Two parallel laser beams leave the flat underside of a heat sink, and this part holds the glass that joins them and the tube that focuses them, 3,000 times a year. From the main beam at that face, the second beam is 14 mm ahead; two holes 2.52 mm wide and 4.5 deep lie 7.5 mm behind and 5.5 to each side, for 2.5 x 8 mm dowels pressed into this part, and M3 threads lie 12.5 and 20 mm behind. An 8 mm combining cube stands on the main beam; under the second, a mirror 8 mm high is glued to a plate 16 x 14 x 3 mm, which rocks on a 3 mm ball, in a 90° countersink 3.2 mm wide in its underside, and is tilted from below by M2 screws 5.5 to each side, 3.5 behind the ball, and 6 ahead of it; the lens tube's M12 x 1 thread, 5.5 mm long, enters on the main beam to a shoulder 18 mm below the sink, and cooling air must pass on both sides within a casing 47 mm wide and 49 mm from front to back inside, centred on the main beam.

Cube, mirror and lens must keep their places to each other, so one solid block holds all three. It is milled from flat bar in aluminium 6063-T6 and anodised black against stray light.

It is 18 mm high and only 20 mm wide, which leaves 13.5 mm at each side for the air. The well for the cube is 8.5 mm deep, so the glass stays half a millimetre below the sink. It is 0.4 mm wider than the cube, which is glued against one wall.

The mirror's pocket goes down to a 5.5 mm floor with a conical dimple for the ball, and leaves 0.5 mm round the plate for tilting. It opens into the well, and the turned beam passes there. The M2 screws run in 2.4 mm holes, so they can lean with the plate.

Well and pocket are cut from above, and the tube's thread from below.

The model, in CadQuery:

```python
"""Optical block. Its origin lies on the main beam at the block's underside, 18 below the heat sink; ahead is -Y."""

import cadquery as cq

CLEAR = {2: 2.4, 3: 3.4, 4: 4.5}  # clearance holes
BEAM_Y = (0, -14)
OPTICS_W, OPTICS_Y, OPTICS_H, OPTICS_SCREW_Y, CUBE, WELL_DEEP = 20, (-24, 23.5), 18, (12.5, 20), 8, 8.5
OPTICS_DOWELS, DOWEL = [(-5.5, 7.5), (5.5, 7.5)], (2.5, 8)
SEAT_W = 16
SEAT_Y = (-8, 6)
SEAT_PLAY = 0.5
SEAT_SCREWS = [(-5.5, 3.5), (5.5, 3.5), (0, -6)]
SEAT_FLOOR = 5.5
DIMPLE = 3.2
TUBE_THREAD = (12, 5.5)
TUBE_PITCH, TUBE_DEEP = 1, 7


def oblong(u0, u1, v0, v1, z0, z1):
    """A block between two corners."""
    return cq.Workplane("XY", origin=(u0, v0, z0)).box(u1 - u0, v1 - v0, z1 - z0, centered=False)


def both(size):
    return (-size / 2, size / 2)


def drills(spots, d, z, depth):
    """Round cutters at spots (x, y), from height z; a negative depth goes down."""
    return cq.Workplane("XY", origin=(0, 0, z)).pushPoints(spots).circle(d / 2).extrude(depth)


OPTICS_WELL = oblong(
    -CUBE / 2, CUBE / 2 + 0.4, BEAM_Y[1], CUBE / 2 + 3, OPTICS_H - WELL_DEEP, OPTICS_H
).edges("|Z").fillet(2.6)  # the cube is glued against its left wall
SEAT_POCKET = oblong(
    *both(SEAT_W + 2 * SEAT_PLAY),
    BEAM_Y[1] + SEAT_Y[0] - SEAT_PLAY,
    BEAM_Y[1] + SEAT_Y[1] + SEAT_PLAY,
    SEAT_FLOOR,
    OPTICS_H,
).edges("|Z").fillet(3)
SEAT_DIMPLE = cq.Workplane(
    obj=cq.Solid.makeCone(0, DIMPLE / 2, DIMPLE / 2, pnt=cq.Vector(0, BEAM_Y[1], SEAT_FLOOR - DIMPLE / 2))
)
OPTICS_SCREWS = [(0, y) for y in OPTICS_SCREW_Y]
MIRROR_SCREWS = [(x, BEAM_Y[1] + y) for x, y in SEAT_SCREWS]

block = (
    oblong(*both(OPTICS_W), *OPTICS_Y, 0, OPTICS_H)
    .cut(OPTICS_WELL)
    .cut(SEAT_POCKET)
    .cut(SEAT_DIMPLE)
    .cut(drills(OPTICS_SCREWS, CLEAR[3], 0, OPTICS_H))
    .cut(drills(MIRROR_SCREWS, CLEAR[2], 0, SEAT_FLOOR))
)

# dowel holes: reamed, with the drill 1 deeper
block = (
    block
    .cut(drills(OPTICS_DOWELS, DOWEL[0] - 0.02, OPTICS_H, -DOWEL[1] / 2))
    .cut(drills(OPTICS_DOWELS, DOWEL[0] - 0.02 - 0.2, OPTICS_H, -(DOWEL[1] / 2 + 1)))
)

# tube thread with its core hole, and the beam's way into the well
block = (
    block
    .cut(drills([(0, 0)], TUBE_THREAD[0], 0, TUBE_DEEP))
    .cut(drills([(0, 0)], TUBE_THREAD[0] - TUBE_PITCH, 0, TUBE_DEEP + 1.6 * TUBE_PITCH))
    .cut(drills([(0, 0)], 7, OPTICS_H - WELL_DEEP, -1))
)

result = block
```
